We need 40,000 a year of the bearing that carries the inner end of a pool robot's brush roller. The roller is a plastic tube, 60 mm outside and 55.8 mm inside at its mouth, behind a lead-in of 0.8 mm at 45 degrees, and tapering in by half a degree, with two opposite notches 6 mm wide and 8 mm deep in its end. A soft brush sleeve, 65 mm across, ends flush with the tube and mustn't creep off. The tube turns at up to 54 rpm on a fixed 10 mm stainless axle. Measured from the tube's end, a thrust disc, loose on the axle, with a hub 16 mm across stands 2.7 mm away. With the robot full of water on the deck, this end carries about 31 N. The tube has to fill with pool water quickly and drain again; no grease is allowed.

Acetal on wet stainless steel needs no grease and hardly swells, so the cap can be flange, plug and bush in one moulding.

The bore is 10.3 mm at its middle and 16.5 mm long. It widens toward its ends, so a new one bears only near its middle: on, say, 2 mm of the 10 mm axle, 31 N is 1.6 MPa, and that falls toward 0.19 MPa as the bore wears in. Both are light for acetal at 0.03 m/s. The flange is 2.5 mm thick, which leaves 0.2 mm to the thrust disc, and 67 mm across, so that it covers the end of the brush sleeve.

A 14 mm spigot, 55.4 mm across at its root and tapering, centres the cap in the tube. Two keys, 5.8 mm wide, drop into the notches, so that the cap turns with the tube and wears only at the axle and the thrust disc. Four 9.2 mm holes through the web let water in and out. The bore opens toward both ends, where two mould pins meet in the middle.

CAD program (CadQuery, mm):

```python
"""Inner cap."""

import math
import cadquery as cq

WALL = 2.5
STRONG_WALL = 3
DRAFT = 0.6  # degrees, on bosses, ribs and bores
ROOT_R = 1
AXLE_D = 10
RUN_PLAY = 0.3
CAP_R = 33.5
CAP_FLANGE = 4
CAP_SPIGOT = 14
HUB_D = 16
INNER_FLANGE = 2.5
TUBE_R = 30
NOTCH_W = 6
NOTCH_DEPTH = 8
DOGS, DOG_R, DOG_D = 4, 19, 9


def slope(angle=DRAFT):
    return math.tan(math.radians(angle))


def turned(*outline):
    """The solid that an outline of (radius, z) sweeps about z."""
    return cq.Workplane("XZ").polyline(outline).close().revolve(360, (0, 0, 0), (0, 1, 0))


def roller_cap(flange):
    """Flange and wet bush of a roller, with four windows."""
    spigot, web = TUBE_R - WALL + 0.2, flange - STRONG_WALL
    cap = turned(
        (HUB_D / 2 - 0.3, -CAP_SPIGOT),
        (HUB_D / 2, web),
        (spigot - 2.3, web),
        (spigot - 2, -CAP_SPIGOT),
        (spigot - 0.8, -CAP_SPIGOT),
        (spigot - 0.2, 1 - CAP_SPIGOT),
        (spigot, 0),
        (CAP_R, 0),
        (CAP_R - flange * slope(), 0.75 * flange),
        (CAP_R - flange / 4, flange),
        (0, flange),
        (0, -CAP_SPIGOT),
    )
    cap = (
        cap.edges("%CIRCLE")
        .filter(lambda e: abs(e.Center().z - web) < 0.01 or (abs(e.Center().z) < 0.01 and e.radius() < TUBE_R))
        .fillet(ROOT_R)
    )
    keys = (
        cq.Workplane("XY", origin=(0, 0, 0.5))
        .pushPoints([(0, s * (spigot + 0.3)) for s in (-1, 1)])
        .rect(NOTCH_W - 0.2, 3.4)
        .extrude(-NOTCH_DEPTH, taper=DRAFT)
    )
    windows = (
        cq.Workplane("XY")
        .polarArray(DOG_R, 45, 360, DOGS)
        .circle(DOG_D / 2 + 0.1)
        .extrude(CAP_FLANGE, both=True)
    )
    return cap.union(keys).cut(bush_bore(-CAP_SPIGOT, flange)).cut(windows)


def make_inner_cap():
    """Runs against the thrust disc; its windows flood the tube."""
    return roller_cap(INNER_FLANGE)


def bush_bore(low, high, d=AXLE_D + RUN_PLAY):
    """A running bore, d across at its middle and drafted toward the lead-in at each end."""
    r, mouth = d / 2, d / 2 + (high - low) / 2 * slope()
    return turned(
        (0, low),
        (mouth + 0.5, low),
        (mouth, low + 0.5),
        (r, (low + high) / 2),
        (mouth, high - 0.5),
        (mouth + 0.5, high),
        (0, high),
    )


result = make_inner_cap()
```
